This tray carries the power board in a drone's pod, behind the batteries.

Datum: centre of the middle frame's ledge; distances run aft, widths from the centre plane.

- Middle frame: ledge from −6 to +6 mm, in a slot 76.4 mm wide.
- Rear frame: ledge at the same height, from 125.5 to 134 mm.
- Board: 92 × 84 mm, on four M3 standoffs at 68.5 and 151.5 mm, ±31.5 mm. Nuts go on from below.
- Battery rails pass 4 mm above the ledges, as far as 40 mm aft.
- Load: pushing in a power plug at the board's middle, about 50 N. Flight loads are smaller.
- Dry interior, up to 40 °C.
- 120 a year.

A flat panel on two ledges is enough, so the tray is one laser-cut piece of 3 mm birch plywood. It needs no tool, bonds well to the ledges and stays under the rails with 1 mm to spare.

- It is 164 mm long and 76 mm wide: the front end covers the whole middle ledge, and the rear end reaches 6.5 mm past the last standoffs.
- The middle is cut out, 112 × 48 mm, which saves about 11 g. The strips left at the sides carry the front standoffs.
- Plugging in puts about 25 N on the front pair. That bends the strips with at most 0.81 N m; across the two holes 21 mm of width remain, so the stress is about 25 MPa. Three-ply birch bears about 65 MPa along its face grain, but only about 10 MPa across it, so the tray must be cut with the face grain along its 164 mm length.
- The 3.4 mm holes give the M3 studs play for the board's tolerance.

CAD program (OpenSCAD, mm):

```openscad
// Board tray. x runs forward, and the brief's datum lies at x = -190; z = 0 is the underside, which rests on the ledges.

$fn = 96;

LEFT = 1;
RIGHT = -1;
SIDES = [LEFT, RIGHT];
PLY = 3;
MID_FRAME_X = -190;
REAR_WEB_X = -320;
BOARD = [92, 84, 1.6];
BOARD_X = -300;
BOARD_HOLES = [41.5, 31.5];
BOARD_TRAY_HALF = 38;
BOARD_TRAY_ENDS = [MID_FRAME_X + 6, BOARD_X - BOARD[0] / 2 - 2];
BOARD_SCREWS = [for (i = SIDES, j = SIDES) [BOARD_X + i * BOARD_HOLES[0], j * BOARD_HOLES[1]]];

front = BOARD_TRAY_ENDS[0];
rear = BOARD_TRAY_ENDS[1];

module rounded_rectangle(length, width, r) {
    offset(r = r)
        square([length - 2 * r, width - 2 * r], center = true);
}

module tray() {
    linear_extrude(height = PLY)
        difference() {
            translate([(front + rear) / 2, 0])
                rounded_rectangle(front - rear, 2 * BOARD_TRAY_HALF, 3);
            translate([(MID_FRAME_X + REAR_WEB_X) / 2, 0])
                rounded_rectangle(MID_FRAME_X - REAR_WEB_X - 18, 2 * BOARD_HOLES[1] - 15, 10);
            for (p = BOARD_SCREWS)
                translate(p)
                    circle(r = 1.7);
        }
}

tray();
```
